The tail of an underwater arm's housing has to be closed round a cable that must not turn. The cable is already potted in a fixed fitting inside; this part screws on over it. Datum: the rear tube's end face, rearward positive.

- Tube: 35 mm outside, 36 mm at its end; seal bore 33.2 mm from 1.5 to 10.5 mm deep; M32.5 × 0.75 thread from 10.5 to 20 mm deep.
- Cable fitting: 24 mm flange with screw heads up to −6 mm, 13 mm body up to 0, then a smooth 7.97 mm neck up to +12 mm. The part turns on this neck about nine times and seals on it.
- Tray that carries the fitting: 27 mm round, up to −10 mm.
- A 6 mm rubber sleeve round the cable runs from the neck to +17 mm and needs support.
- A pull on the cable must not draw the fitting out.
- 17.6 bar of sea water outside, air inside.
- Yearly need: 800.

Two seals on one axis decide the process: the cap seals in the tube and on the neck. I turn it from 6061-T6 bar, with spigot, hollow, bore and inner grooves in the same chucking, then anodise it.

The spigot has two 1.5 mm O-rings between its shoulder and its thread. A 28 mm hollow clears the 27 mm tray by 0.5 mm a side and the 24 mm flange by 2 mm, and leaves 1.4 mm under the grooves; 17.6 bar puts about 1.76 × 15.4 / 1.4 = 19 MPa there.

The neck runs in an 8.2 mm bore with two grooves for 8 × 2 mm O-rings. The hollow's floor lies at +1 mm, so a pull on the cable brings the 13 mm body against it after 1 mm. The bore ends at +13 mm and steps down to 6.2 mm, which supports the sleeve to the end.

Outside, a 7 mm rim falls to a central boss with a 6 mm blend. The boss puts metal round the deep bore without a full-width cap 17 mm thick.

The model, in CadQuery:

```python
"""Rear cap."""

import cadquery as cq

BREAK = 0.3  # small edges
LEAD_IN = 0.5  # mouths of bores and ends of spigots
REAR_D = 35
THREAD_UNDER, LAND_UNDER = 2.5, 1.8  # thread and seal land are so much under the tube's diameter: the crests pass the land with 0.35 a side
SPIGOT_LENGTH, SPIGOT_LAND, SPIGOT_PLAY = 18, 9, 0.1
RELIEF_WIDTH, RELIEF_DEPTH = 2, 0.75  # thread run-out
RING_GROOVES, RING_WIDTH, RING_ROOM = (2, 5.5), 2, 1.2  # from the shoulder; 20 % squeeze
ROD_D = 8
GLAND_BORE = 8.2
ROD_GROOVE_D = 11.4
ROD_GROOVE_WIDTH = 2.65
CAP_D, CAP_RIM, CAP_CROWN, CAP_EDGE = 36, 7, 10, 2
BOSS_ROOT_D, BOSS_TIP_D, BOSS_BLEND, BOSS_EDGE, CAP_LENGTH = 20, 8.5, 6, 2, 17
CAP_HOLLOW_D, CAP_HOLLOW_END, CAP_BORE_END, CAP_GROOVES = 28, 1, 13, (3, 7)  # from the shoulder
CAP_CABLE_HOLE = 6.2


def half_section(corners):
    """Half of a turned section, from its corners as (diameter, z)."""
    return cq.Workplane("XZ").polyline([(d / 2, z) for d, z in corners]).close()


def shifted(corners, z, way=1):
    """Corners moved to z, and turned end for end if way is -1."""
    return [(d, z + way * along) for d, along in corners]


def spigot(tube_d):
    """Seal land and thread of a piece that screws into a tube, from its shoulder to its end."""
    land, thread = tube_d - LAND_UNDER - SPIGOT_PLAY, tube_d - THREAD_UNDER
    return [(land, 0), (land, SPIGOT_LAND), (thread, SPIGOT_LAND), (thread, SPIGOT_LENGTH - RELIEF_DEPTH), (thread - 2 * RELIEF_DEPTH, SPIGOT_LENGTH)]


def ring_root(tube_d):
    return tube_d - LAND_UNDER - 2 * RING_ROOM


def spigot_grooves(tube_d):
    """Its two O-ring grooves and the thread's run-out, as (root diameter, from, to)."""
    relief = tube_d - THREAD_UNDER - 2 * RELIEF_DEPTH
    return [(ring_root(tube_d), z, z + RING_WIDTH) for z in RING_GROOVES] + [(relief, SPIGOT_LAND, SPIGOT_LAND + RELIEF_WIDTH)]


def band(inner, outer, start, end):
    """The section of a groove or ring."""
    return half_section([(inner, start), (outer, start), (outer, end), (inner, end)])


CAP_HOLLOW = [(CAP_HOLLOW_D + 2 * LEAD_IN, -SPIGOT_LENGTH), (CAP_HOLLOW_D, LEAD_IN - SPIGOT_LENGTH), (CAP_HOLLOW_D, CAP_HOLLOW_END)]
CAP_BORE = [(GLAND_BORE + 2 * LEAD_IN, CAP_HOLLOW_END), (GLAND_BORE, CAP_HOLLOW_END + LEAD_IN), (GLAND_BORE, CAP_BORE_END),
            (CAP_CABLE_HOLE, CAP_BORE_END + 2 * BREAK), (CAP_CABLE_HOLE, CAP_LENGTH)]  # the drill's point leads the sleeve in
CAP_OUTSIDE = [(CAP_D - 2 * BREAK, 0), (CAP_D, BREAK), (CAP_D, CAP_RIM), (BOSS_ROOT_D, CAP_CROWN), (BOSS_TIP_D, CAP_LENGTH)]

cap = half_section(
    [*shifted(spigot(REAR_D), 0, -1)[::-1], *CAP_OUTSIDE, *CAP_BORE[::-1], *CAP_HOLLOW[::-1]]
).revolve(360, (0, 0, 0), (0, 1, 0))
for d, radius in ((CAP_D, CAP_EDGE), (BOSS_ROOT_D, BOSS_BLEND), (BOSS_TIP_D, BOSS_EDGE)):
    cap = (
        cap.edges("%CIRCLE")
        .filter(lambda e: abs(e.radius() - d / 2) < 0.01 and e.Center().z > CAP_RIM - 0.01)
        .fillet(radius)
    )
for root, start, end in spigot_grooves(REAR_D):
    cap = cap.cut(band(root, CAP_D, -end, -start).revolve(360, (0, 0, 0), (0, 1, 0)))
for z in CAP_GROOVES:
    cap = cap.cut(band(ROD_D, ROD_GROOVE_D, z, z + ROD_GROOVE_WIDTH).revolve(360, (0, 0, 0), (0, 1, 0)))

result = cap
```
